- Right wall of a table-top robot car. It carries a wheel servo and a lift servo and locates four inner plates.
- Datum: the table under the wheel axle; (y rearward, z up), mm.
- Servo outputs at (0, 30) and (2.5, 79.5). Cases 22.8 x 12.2 lie level, their middles 5.3 ahead of the output; M2 ear screws 28 apart.
- M3 cross-pillars at (-48.4, 24.5), (8.7, 63), (18.2, 24.5).
- Inner plates, 2.8 to 3.2 thick; tab centres, length, slope:
  - floor (-44, 17.3), (11, 17.3); 15; level
  - front (-60.7, 48.1), (-65.0, 33.9); 4; 73°
  - roof (-0.8, 96.5); 12; 23°
  - back (23.1, 30.3), (19.0, 98.6); 6; 93.4°
- A lowered scoop's flat back must rest on the front edge, along the line (-73.0, 7.2) to (-67.3, 22.8), with up to 2 N.
- Pulling a tight USB plug off the boards drags the front plate up its slope with 25 N; its tabs bring half of that into this wall.
- Indoors; 2,000 a year.

Everything this wall does is a hole, a slot or an edge in one plane, and the largest force is the USB plug's 25 / 2 = 12.5 N. Even if one front tab takes it all, the thinnest one, less its 0.4 mm chamfer, presses on the slot's end with 12.5 N / (2.8 x 2.4) = 1.9 MPa, which is little for acrylic. So it is 3 mm acrylic, laser-cut in one pass without tooling.

Slots are 0.3 mm longer than the tabs and 3.3 mm wide, so the thickest 3.2 mm plate enters without forcing brittle acrylic. The servo windows are 23.2 x 12.5 mm. Only 1.3 mm is left between window and ear hole; the servo's own sizes fix that, so its screws are only nipped up.

The front edge follows the scoop's back at 70 degrees. After the 5 mm corner radius about 4 mm of flat contact remains: 2 N / (4 x 3) = 0.17 MPa, even if one wall takes it all. The lower edge runs 12.4 mm above the table. Three prongs stand on the top edge, up to 116 mm.

CAD program (build123d, mm):

```python
"""Right side plate, drawn flat: x is the car's y (rearward), y is its z (up), and z = 0 is the outer face."""

import math
from build123d import *

T = 3
PLAY = 0.3  # of a tab in its slot
M3_HOLE = 3.2
M2_HOLE = 2.2
AXLE_Z = 30
PIVOT_Y, PIVOT_Z = 2.5, 79.5  # lift axis
DIG = 5  # on its stops the scoop dips so many degrees below level, with its lip under 1 mm from the table
SIDE_BOTTOM = 12.4
SIDE_OUTLINE = [
    (30.3, SIDE_BOTTOM, 5), (24.7, 105.4, 0.5),
    (31, 107.2, 2.5), (31.6, 110.6, 0.6), (27.5, 110.1, 6), (19.6, 107.2, 0.3),  # rear prong
    (24.8, 110.2, 3), (24.6, 114.3, 0.6), (20.5, 112.7, 6), (12.8, 108, 0.3),  # middle prong
    (16.2, 112.2, 3), (14.4, 116.4, 0.6), (11, 113.2, 6), (4.7, 105.3, 1.5),  # front prong
    (-53.8, 81.8, 6), (-69.6, 30, 3),
]
NOSE_R = 5
STOP_ROOM, STOP_R = 2, 1.5  # the stop's flat runs so far past the top of the lowered scoop's back, to a corner of this radius
TIES = [(-48.4, 24.5), (8.7, 63), (18.2, 24.5)]  # the long pillars
FLOOR_Z = 15.8  # underside
FLOOR_TABS, FLOOR_TAB = (-44, 11), 15  # middles along y, and length
ROOF_AT = (-11.5, 93.6)
ROOF_SLOPE = 23
ROOF_TABS, ROOF_TAB = (11,), 12
BACK_AT = (25.2, 19.4)
BACK_LEAN = 3.4
BACK_TABS, BACK_TAB = (11, 79.4), 6
STACK_AT, STACK_LEAN = (-56.3, 52.5), 17
PCB = 1.6
POST_LONG = 7
SHIELD_N = -PCB - POST_LONG - PCB  # back of the rear circuit board, measured forward from the front board's face
STACK_POST_LONG = 10  # posts between the rear circuit board and the front plate
FRONT_N = SHIELD_N + PCB + STACK_POST_LONG  # back of the front plate, measured likewise
FRONT_TABS, FRONT_TAB = (-5.5, -20.3), 4
BOARD_AT, BOARD_LEAN, BOARD_HIGH = (-81.5, -65.4), 25, 16.5  # scoop back: lower edge of its rear face
SERVO_MID = -5.3  # the case's middle, from the output
EAR_PITCH = 28
EARS = [(SERVO_MID + k * EAR_PITCH / 2, 0) for k in (-1, 1)]
WINDOW = (23.2, 12.5)


def along(start, angle, run, rise=0):
    """The point that lies run along a direction and rise to its left."""
    c, s = math.cos(math.radians(angle)), math.sin(math.radians(angle))
    return (start[0] + run * c - rise * s, start[1] + run * s + rise * c)


def outline(corners):
    """A face through corners (x, y, radius)."""
    with BuildSketch(mode=Mode.PRIVATE) as shape:
        Polygon(*[c[:2] for c in corners], align=None)
        for x, y, radius in corners:
            if radius:
                fillet(shape.vertices().sort_by_distance((x, y, 0))[0], radius)
    return shape.sketch_local


def slots(start, angle, tabs, length, rise):
    """The slots for a plate that runs from start at an angle, with its middle plane rise to the left."""
    with BuildSketch(mode=Mode.PRIVATE) as shape:
        with Locations(*[along(start, angle, tab, rise) for tab in tabs]):
            Rectangle(length + PLAY, T + PLAY, rotation=angle)
    return shape.sketch_local


def holes(places, diameter):
    with BuildSketch(mode=Mode.PRIVATE) as shape:
        with Locations(*places):
            Circle(diameter / 2)
    return shape.sketch_local


def scoop_stop():
    """The corners of a side plate's nose. The lowered scoop's back lies flat on it, so that pushing doesn't load the lift servo."""
    heel, angle = along((PIVOT_Y, PIVOT_Z), DIG, *BOARD_AT), 90 - BOARD_LEAN + DIG
    foot = (SIDE_BOTTOM - heel[1]) / math.sin(math.radians(angle))
    return [(*along(heel, angle, BOARD_HIGH + STOP_ROOM), STOP_R), (*along(heel, angle, foot), NOSE_R)]


servos = [(0, AXLE_Z), (PIVOT_Y, PIVOT_Z)]

with BuildPart() as plate:
    extrude(outline(SIDE_OUTLINE + scoop_stop()), amount=T, dir=(0, 0, 1))
    extrude(holes(TIES, M3_HOLE), amount=T, mode=Mode.SUBTRACT)
    extrude(slots((0, FLOOR_Z), 0, FLOOR_TABS, FLOOR_TAB, T / 2), amount=T, mode=Mode.SUBTRACT)
    extrude(slots(STACK_AT, 90 - STACK_LEAN, FRONT_TABS, FRONT_TAB, FRONT_N + T / 2), amount=T, mode=Mode.SUBTRACT)
    extrude(slots(ROOF_AT, ROOF_SLOPE, ROOF_TABS, ROOF_TAB, -T / 2), amount=T, mode=Mode.SUBTRACT)
    extrude(slots(BACK_AT, 90 + BACK_LEAN, BACK_TABS, BACK_TAB, T / 2), amount=T, mode=Mode.SUBTRACT)
    with BuildSketch():  # window and ear holes of a 9 g micro servo
        with Locations(*servos):
            with Locations((SERVO_MID, 0)):
                Rectangle(*WINDOW)
            with Locations(*EARS):
                Circle(M2_HOLE / 2)
    extrude(amount=T, mode=Mode.SUBTRACT)

result = plate.part
```
